The outlet stage of a small vane vacuum pump needs its cylinder. Origin on the shaft axis, seen from the motor, y up; the rotor turns anticlockwise.
- Rotor: 29.92 diameter, 8.95 wide, to run with 0.05 end play between two flat plates. Its two vanes reach from 15 to 19 mm from the axis. It must nearly touch the bore at the top, between inlet and outlet.
- Gas arrives from the plate on the side away from the motor, through a 4 mm wide channel that ends at (-6.5, 14.5).
- Gas leaves upward through a spring reed, 7 wide with a square tail, 10.5 from screw to valve centre. An M3 screw holds it with 3.7 mm of thread; screw and reed stand 4.7 above their seat, under a sheet at y = 38.
- The other stage's 6 mm vacuum duct must pass at (-10, 21).
- Four M4 bolts on a 52 circle at 45°, two 4 mm dowels at (±25, -6), stack diameter 60.
- Immersed in oil to y = 32. 4,000 a year.

Vanes reaching from 15 to 19 mm fix the bore: 34 mm, centred 2 below the shaft. At the top that leaves 0.04 to the rotor. The ring is grey iron from bar, because vanes rub on it all day and it can be honed. It is ground to 9.00 wide, and its dowel holes are reamed with the bore so that the gap needs no setting.

The intake is a slot 4 wide, milled 6 deep from the side where the gas arrives. The last 3 mm of width stay whole as a land for the vane. Between slot and vacuum duct 2.4 mm of iron remain.

A flat at y = 24 seats the reed, 8 mm under oil, with the screw head at 28.7, clear of the sheet. A 4 mm hole at x = 9.5 leads up to it from the bore. The flat stops at a wall at x = -4.6, 0.1 behind the reed's square tail, so one screw holds the reed and it cannot turn. The M3 hole is blind, with nearly 3 mm of iron left above the bore.

The part in build123d (millimetres):

```python
"""Second cylinder."""

from math import cos, radians, sin
from build123d import *

DOWN = (Align.CENTER, Align.CENTER, Align.MAX)
CUT = Mode.SUBTRACT
PITCH = {3: 0.5, 4: 0.7, 5: 0.8, 6: 1}


def polar(r, angle):
    return r * cos(radians(angle)), r * sin(radians(angle))


def pair(x, y):
    return [(-x, y), (x, y)]


def square(circle):
    return [polar(circle / 2, angle) for angle in (45, 135, 225, 315)]


INLET_X = -10
PORT_D = 6
PORT = (INLET_X, 21)
STACK_D = 60
STAGES = (14, 9)
TIE_BOLTS, TIE_HOLE = square(52), 4.5
DOWELS = pair(25, -6)
DOWEL_D = 4
DOWEL_HOLE = DOWEL_D + 0.02  # the stack slides onto its m6 dowels by hand
BORE_D = 34
OFFSET = 2
VALVE_FLAT, OUTLET_D, OUTLET, REED_BOLT_X, REED_TAP = 24, 4, (9.5, 19), -1, 4.5
TRANSFER = [OUTLET, (-1, OUTLET[1]), (-6.5, 14.5)]
INTAKE_SLOTS, INTAKE_LAND = [(PORT, (-7, 12), PORT_D), (TRANSFER[-1], (-6.5, 11.5), OUTLET_D)], 3  # ends and width
REED_W = 7
VALVE_WALL = REED_BOLT_X - REED_W / 2 - 0.1


def turned(profile):
    """A solid of revolution about Z through (r, z) points."""
    with BuildPart() as body:
        with BuildSketch(Plane.XZ):
            Polygon(*profile, align=None)
        revolve(axis=Axis.Z)
    return body.part


def tapped(d, depth):
    """A blind thread down from z = 0, drilled two pitches deeper."""
    core, deep = d - PITCH[d], depth + 2 * PITCH[d]
    return turned([(0, 0), (d / 2, 0), (d / 2, -depth), (core / 2, -depth), (core / 2, -deep), (0, -deep - 0.3 * core)])


def top_of(x, y, z):
    """A place on an upward face of a shaft-line piece."""
    return Location((x, y, z), (-90, 0, 0))


def plate_sketch():
    with BuildSketch() as plate:
        Circle(STACK_D / 2)
        with Locations(*TIE_BOLTS):
            Circle(TIE_HOLE / 2, mode=CUT)
        with Locations(*DOWELS):
            Circle(DOWEL_HOLE / 2, mode=CUT)
    return plate.sketch


def channel(places, width):
    """A round-ended track through the places."""
    with BuildSketch() as track:
        for a, b in zip(places, places[1:]):
            SlotArc(Edge.make_line(a, b), width)
    return track.sketch


def cylinder(k, side):
    """The ring of one stage; its intake opens on the given side, where -1 is away from the motor."""
    width, (*ends, intake) = STAGES[k], INTAKE_SLOTS[k]
    with BuildPart() as body:
        with BuildSketch():
            add(plate_sketch())
            with Locations((0, -OFFSET)):
                Circle(BORE_D / 2, mode=CUT)
            with Locations((VALVE_WALL, VALVE_FLAT)):
                Rectangle(STACK_D, STACK_D, align=Align.MIN, mode=CUT)
        extrude(amount=width / 2, both=True)
        with BuildSketch(Plane.XY.offset(side * width / 2)):
            add(channel(ends, intake))
        extrude(amount=side * (INTAKE_LAND - width), mode=CUT)
        with Locations(top_of(OUTLET[0], VALVE_FLAT, 0)):
            Cylinder(OUTLET_D / 2, BORE_D / 2, align=DOWN, mode=CUT)
        with Locations(top_of(REED_BOLT_X, VALVE_FLAT, 0)):
            add(tapped(3, REED_TAP), mode=CUT)
    return body.part


with BuildPart() as body:
    add(cylinder(1, -1))
    with Locations(PORT):
        Cylinder(PORT_D / 2, STAGES[1], mode=CUT)  # the inlet duct passes through to the first stage

result = body.part
```
